A baby nail clipper's lever hangs on one cross pin, which also carries the whole cutting force. Measure along the pin from the lever's right outer face.

- Lever: two ears, 0 to 1.5 mm and 6.5 to 8 mm, each with a 1.6 mm hole. The right one has a 90 degree countersink, 2.2 mm across. The pin's axis is 2 mm from the lever's back, and each ear's outer face curves into that back with a 2.25 mm radius.
- Post: 3 mm across, centred at 4 mm, with a 1.6 mm hole in which the pin turns.
- Load: the post pulls 175 N against the two ears.
- It goes in last, with the jaws squeezed, and only the ears' outer sides can be reached.
- A baby may pull with 90 N; the pin must never come out.
- Fingers pass both ends. Nothing may stand more than 0.6 mm proud or feel sharp.
- Wet hands, no rust. We need 200,000 a year.

The pin must be strong in bending, yet soft enough to close over at one end after fitting. Half-hard 304 stainless wire does both, where a hardened pin would crack.

It is cold headed with a plain 1.5 mm shank, so it slips through all three holes with 0.1 mm of play. The countersunk head is headed 0.1 mm proud and, once the pin is peened, ground flush with the right ear, both flat and bend, which leaves it 2.2 mm across on the flat. The other end is peened over the left ear to 2.1 mm across and 0.35 mm high, with a rounded rim, and closed down onto the bend. Neither end can then pass its 1.6 mm hole.

Both ends follow the bends because nothing may feel sharp. Toward the lever's back, a head flush with the flat alone would leave its 45 degree rim 0.45 mm off the bend, and a peen with a flat underside would overhang the left ear's bend by 0.41 mm. Grinding takes up to 0.37 mm off the head there; the rest of its cone still holds the pin. The peen lies on its bend with no lip, and its 0.3 mm rounding stands √(2.3² + 1²) + 0.3 - 2.25 = 0.56 mm off it. A peen 0.45 mm high with a 0.4 mm rounding would stand 0.62 mm off, over the 0.6 mm allowed. Lying on the bend, the peen also keeps the pin from turning in the ears, so the ground head stays flush.

Each side carries 87.5 N. Taken from mid-ear, the bending stress is 87.5 x 2.5 / 0.33 mm³ = 660 MPa, against a yield of 760 MPa. That margin is thin, so a hard squeeze is to be tested.

CAD program (OpenSCAD, mm):

```openscad
// Cross pin.

$fn = 96;

LEVER_W = 8;
// half-hard drawn wire, which yields at 760 MPa
PIN_D = 1.5;
PEEN_D = 2.1;
PEEN_H = 0.35;
PEEN_R = 0.3;
// the countersink, and how far the head stands proud of it until ground
SINK_D = 2.2;
STOCK = 0.1;
// pin to the lever's back, which lies toward -X, and the ears' outer bend into it
PIN_H = 2;
BEND_R = 2.25;

// The cross pin as headed: a plain shank with a countersunk head.
module pin_blank(length) {
    rotate_extrude()
        polygon([
            [0, -STOCK],
            [SINK_D / 2 + STOCK, -STOCK],
            [PIN_D / 2, (SINK_D - PIN_D) / 2],
            [PIN_D / 2, length],
            [0, length],
        ]);
}

// A block with an ear's outer face, and its bend into the lever's back, at either end
module ears() {
    rotate([90, 0, 0])
        linear_extrude(height = LEVER_W, center = true)
            hull() {
                for (z = [BEND_R, 2 * LEVER_W - BEND_R])
                    translate([BEND_R - PIN_H, z])
                        circle(r = BEND_R);
                translate([BEND_R - PIN_H, 0])
                    square([LEVER_W - BEND_R, 2 * LEVER_W]);
            }
}

// Its end is peened over the left ear and closed down onto the bend
module peen() {
    difference() {
        translate([0, 0, LEVER_W - BEND_R])
            rotate_extrude()
                hull() {
                    square([PEEN_D / 2, BEND_R + PEEN_H - PEEN_R]);
                    square([PEEN_D / 2 - PEEN_R, BEND_R + PEEN_H]);
                    translate([PEEN_D / 2 - PEEN_R, BEND_R + PEEN_H - PEEN_R])
                        circle(r = PEEN_R);
                }
        translate([0, 0, -LEVER_W])
            ears();
    }
}

// Its head is then ground down to the right ear, both flat and bend
module pin() {
    union() {
        intersection() {
            pin_blank(LEVER_W + PEEN_H / 2);
            ears();
        }
        peen();
    }
}

pin();
```
